Air from a round blower has to spread to the outer ribs of a squarish motor, and this duct joins the two. Measured rearward from the motor's rear shield, the blower's casing begins at 43 mm. The shield has an eight-sided rim 172 mm wide, with upright sides 98 mm long and corners slanted at 45°; its top lies 79 mm above the shaft's axis and its bottom 82.5 mm below. It also has four M5 threads on a 172 mm circle at 45°, each with a counterbore 8.8 mm wide and 2.3 mm deep. The casing is 153 mm across, with a centring lip 144 mm across and 2 mm long, and four M4 threads on a 162 mm circle, the first at 35°. It weighs about 1.4 kg with its fan. A sensor cover 28 mm high stands in the middle of the shield. The top needs a 16 mm port at 29 mm, with two M4 threads 28 mm apart for its cover. The space is 190 mm wide. Workshop air; 2,500 a year.

Eight sides at one end and a round mouth at the other, with bosses inside, make this a thin-walled die casting in A380, painted. The outline follows the shield's rim, so air meets no step, and draft narrows it slightly toward the blower. The back wall is 3 mm thick and has a mouth for the blower's lip, 144.6 mm wide inside and 145.2 mm outside. The lip has 0.6 mm of play all round, so it only guides the casing in; the M4 screws, with 0.25 mm in their holes, centre it. That is near enough, as the fan runs in its own casing.

The four M5 screws run the full length through 11 mm bosses, merged into the slanted walls, with their heads outside the blower casing. The blower and hood can so be taken off together. Each boss ends in an 8.5 mm pilot, 2 mm long, which enters the shield's counterbore and centres the hood. The M4 screws for the casing go in from inside, before the hood is mounted.

The port and its two threads are drilled afterwards, square to the drafted top. Pads under the wall lengthen the threads.

CAD program (build123d, mm):

```python
"""Blower hood.

z = 0 is the shield's rear face; z points to the rear and y up.
Names that end in _AT are measured from the motor's front flange, 305 mm further forward.
"""

import functools
import math
from build123d import *

FRAME = 165
AXIS_HEIGHT = FRAME / 2
LUG_T = 19
HOUSING_AT = LUG_T
HOUSING_L = 268
SHIELD_AT, SHIELD_L, HOOD_L = HOUSING_AT + HOUSING_L, 18, 43
HOOD_W, HOOD_TOP, HOOD_SIDE, HOOD_WALL = 172, 79, 98, 3
HOOD_AT = SHIELD_AT + SHIELD_L
DIE_STOCK = 0.5  # machining stock on die castings
HOOD_PCD, HOOD_BOSS_D, HOOD_PILOT_D, HOOD_PILOT_H = 172, 11, 8.5, 2
PORT_AT = 334
PORT_D = 16
PORT_SCREWS = 28
LUG_PCD = 162
LUG_ANGLE = 35
CASING_LIP_D = 144
CLEAR = {3: 3.4, 4: 4.5, 5: 5.5, 8: 9}
UP = (Align.CENTER, Align.CENTER, Align.MIN)
DOWN = (Align.CENTER, Align.CENTER, Align.MAX)


def polar(radius, angle):
    return radius * math.cos(math.radians(angle)), radius * math.sin(math.radians(angle))


def circle_of(pcd, count, first=0):
    return [polar(pcd / 2, first + 360 * k / count) for k in range(count)]


def level(points, z):
    return [(x, y, z) for x, y in points]


def lean(angle, depth):
    return depth * math.tan(math.radians(angle))


HOOD_HOLES = circle_of(HOOD_PCD, 4, 45)
LUG_HOLES = circle_of(LUG_PCD, 4, LUG_ANGLE)
PORT_HOLES = [(-PORT_SCREWS / 2, 0), (PORT_SCREWS / 2, 0)]


def outline(*corners):
    """A flat outline through corners (x, y), rounded where they are (x, y, radius)."""
    with BuildSketch() as flat:
        Polygon(*[c[:2] for c in corners], align=None)
        for radius in {c[2] for c in corners if len(c) == 3}:
            spots = [c[:2] for c in corners if c[2:] == (radius,)]
            fillet([v for v in flat.vertices() if any(math.dist(s, (v.X, v.Y)) < 1e-4 for s in spots)], radius)
    return flat.sketch


def octagon(inset=0, z=0):
    """The outline of rear shield and hood; the top stands nearer the axis than the bottom, to clear a terminal box on the motor."""
    side, diagonal = HOOD_W / 2 - inset, (HOOD_W + HOOD_SIDE) / 2 - inset * math.sqrt(2)
    top, bottom = HOOD_TOP - inset, AXIS_HEIGHT - inset
    half = [(diagonal - bottom, -bottom), (side, side - diagonal), (side, diagonal - side), (diagonal - top, top)]
    return Plane.XY.offset(z) * outline(*[(x, y, 2) for x, y in half + [(-x, y) for x, y in reversed(half)]])


def corner_bosses(z):
    """The four bosses of the hood's screws, each run into its slanted wall"""
    reach = (HOOD_W + HOOD_SIDE) / 2 / math.sqrt(2) - HOOD_WALL + 0.8 - HOOD_PCD / 2
    with BuildSketch(Plane.XY.offset(z)) as bosses:
        with PolarLocations(HOOD_PCD / 2, 4, 45):
            Circle(HOOD_BOSS_D / 2)
            Rectangle(reach, HOOD_BOSS_D, align=(Align.MIN, Align.CENTER))
    return bosses.sketch


HOOD_DRAFT, HOOD_INSET = 0.8, lean(1, SHIELD_L + DIE_STOCK)
PORT_Z = PORT_AT - HOOD_AT
PORT_FACE = Location((0, HOOD_TOP - HOOD_INSET - lean(HOOD_DRAFT, PORT_Z), PORT_Z), (HOOD_DRAFT - 90, 0, 0))


@functools.cache
def hood_casting():
    inside, mouth = HOOD_L - HOOD_WALL, CASING_LIP_D / 2 + 0.3
    with BuildPart() as hood:
        extrude(octagon(HOOD_INSET), amount=HOOD_L, taper=HOOD_DRAFT)
        fillet(hood.faces().sort_by(Axis.Z)[-1].edges(), 1.5)
        # All that follows lies inside, but for the pilots
        with BuildPart(mode=Mode.SUBTRACT) as room:
            extrude(octagon(HOOD_INSET + HOOD_WALL - 0.5), amount=inside, taper=1.5)
            fillet(room.faces().sort_by(Axis.Z)[-1].edges(), 0.8)
        extrude(corner_bosses(0), amount=inside + 1, taper=-1.2)
        with Locations(*HOOD_HOLES):
            Cone(HOOD_PILOT_D / 2 - 0.15, HOOD_PILOT_D / 2, HOOD_PILOT_H, align=DOWN)
        with BuildSketch(Plane.XY.offset(inside + 1)) as pads:  # thread length for the port cover's screws
            with Locations(*[(x, HOOD_TOP - HOOD_WALL - 1.2) for x, _ in PORT_HOLES]):
                RectangleRounded(9, 5.4, 1.5)
        extrude(pads.sketch, amount=PORT_Z - inside - 6, taper=2)
        with Locations((0, 0, inside)):
            Cone(mouth, mouth + 0.3, HOOD_WALL, align=UP, mode=Mode.SUBTRACT)
        with Locations(*level(LUG_HOLES, inside)):
            Cone(CLEAR[4] / 2, CLEAR[4] / 2 + 0.25, HOOD_WALL, align=UP, mode=Mode.SUBTRACT)
        with Locations(*level(HOOD_HOLES, HOOD_L)):
            Cone(CLEAR[5] / 2, CLEAR[5] / 2 + 0.5, HOOD_L + HOOD_PILOT_H, align=DOWN, mode=Mode.SUBTRACT)
    return hood.part


with BuildPart() as hood:
    add(hood_casting())
    with Locations(PORT_FACE):  # a port under the oval cover
        Cylinder(PORT_D / 2, 10, align=DOWN, mode=Mode.SUBTRACT)
        with Locations(*PORT_HOLES):
            Cylinder(4 / 2, 10, align=DOWN, mode=Mode.SUBTRACT)

result = hood.part
```
